A servo motor has to be mounted on the round end of a robot's forearm, where it drives a reducer that runs in grease. Your part joins the two and closes the grease room. Datum is the forearm's end face, on the elbow axis.

The forearm offers a 124 H7 bore and six M6 threads on 138 mm, and is 160 mm across. The reducer's gears turn 15 mm inside the face. The motor's face must lie 19 mm outside it. The motor has an 80 mm square flange, a 70 mm pilot and four M6 screws on 90. An O-ring 72 x 2, in a groove in its face round the pilot, seals it against your part. It weighs 3.2 kg and gives 7.2 N m at peak. A bracket for its leads needs two M5 threads on the motor's side, at x 51 mm, y 4 and −14 from the axis, with x square to a side of the motor's flange. Grease must go in, and air out, with the motor in place. 200 a year.

Everything here is concentric, so the part is turned, and both pilots can be cut in one clamping to keep the motor's gear on its axis. The loads are small; 6061-T6 aluminium saves weight at the elbow.

The spigot is 123.98 mm across and 10 long, which leaves 5 mm to the turning gears. It has a groove for a 2 mm O-ring. The flange is 152 mm across and 8 thick. Inside it a 124 mm hub rises to the 19 mm that the motor needs, with a 70 mm bore right through.

Over the spigot the metal is 29 mm thick. So the motor's threads, 14 mm deep, and the bracket's, 10 deep, end blind and cannot leak grease. Two M6 ports go through, 50 mm either side of the axis. Their edges lie 7 mm outside the motor's flange, so grease goes in at one and air leaves by the other.

CAD program (CadQuery, mm):

```python
"""Elbow adapter."""

import math
import cadquery as cq


def polar(r, angle, about=(0, 0)):
    return (about[0] + r * math.cos(math.radians(angle)), about[1] + r * math.sin(math.radians(angle)))


def circle_of(pcd, count, first=0, about=(0, 0)):
    return [polar(pcd / 2, first + 360 * k / count, about) for k in range(count)]


PITCH = {5: 0.8, 6: 1}
CLEAR = {6: 6.6}
CORE = {5: 4.2, 6: 5}
RUN_OUT = 2                 # pitches drilled past a blind thread
DRILL_POINT = 140
LEAD_IN = 0.5
SLIP = 0.02                 # on a shaft that slides into an H7 bore; the pilots of reducer, adapter and motor so keep the input gear within 0.03 of its axis with the bores at their smallest, and within 0.085 at their widest
GROOVE_W = 2.8
GROOVE_D = 1.6
MOTOR_SPIGOT, MOTOR_PCD, MOTOR_SCREW = 70, 90, 6
PILOT = 124
D, FLANGE_T, HUB_D, HEIGHT = 152, 8, 124, 19
PCD, SCREW, PLUG_R = 138, 6, 50
ADAPTER_SPIGOT, GROOVE_Z = 10, -7
STAY_TAPS = [(51, 4), (51, -14)]


def turned(*points):
    """The solid that these (radius, z) corners make about Z."""
    return cq.Workplane("XZ").polyline(points).close().revolve(360, (0, 0), (0, 1))


def tap(body, spots, d, depth):
    """Cuts blind threaded holes into the top of the piece."""
    r, core = d / 2, CORE[d] / 2
    deep = depth + RUN_OUT * PITCH[d]
    tip = core / math.tan(math.radians(DRILL_POINT / 2))
    cutter = turned((0, 0), (r, 0), (r, -depth), (core, -depth), (core, -deep), (0, -deep - tip))
    for x, y in spots:
        body = body.cut(cutter.translate((x, y, HEIGHT)))
    return body


spigot = (
    cq.Workplane("XY")
    .circle((PILOT - SLIP) / 2)
    .extrude(-ADAPTER_SPIGOT)
    .faces("<Z").edges().chamfer(LEAD_IN)
)
flange = cq.Workplane("XY").circle(D / 2).extrude(FLANGE_T).faces(">Z").edges().chamfer(LEAD_IN)
hub = cq.Workplane("XY").circle(HUB_D / 2).extrude(HEIGHT).faces(">Z").edges().chamfer(LEAD_IN)

adapter = (
    flange.union(hub).union(spigot)
    .faces(">Z").workplane().hole(MOTOR_SPIGOT)
    .faces(">Z").edges(cq.selectors.RadiusNthSelector(0)).chamfer(LEAD_IN)
)

groove = (
    cq.Workplane("XY", origin=(0, 0, GROOVE_Z))
    .circle(D / 2)
    .circle(PILOT / 2 - GROOVE_D)
    .extrude(GROOVE_W)
)
adapter = adapter.cut(groove)

# Its own screws, the motor's, and the two grease ports beside the motor's flange.
screws = cq.Workplane("XY").pushPoints(circle_of(PCD, 6)).circle(CLEAR[SCREW] / 2).extrude(FLANGE_T)
adapter = adapter.cut(screws)
adapter = tap(adapter, circle_of(MOTOR_PCD, 4, 45), MOTOR_SCREW, 14)
ports = (
    cq.Workplane("XY", origin=(0, 0, -ADAPTER_SPIGOT))
    .pushPoints(circle_of(2 * PLUG_R, 2, 90))
    .circle(6 / 2)
    .extrude(HEIGHT + ADAPTER_SPIGOT)
)
adapter = adapter.cut(ports)

result = tap(adapter, STAY_TAPS, 5, 10)
```
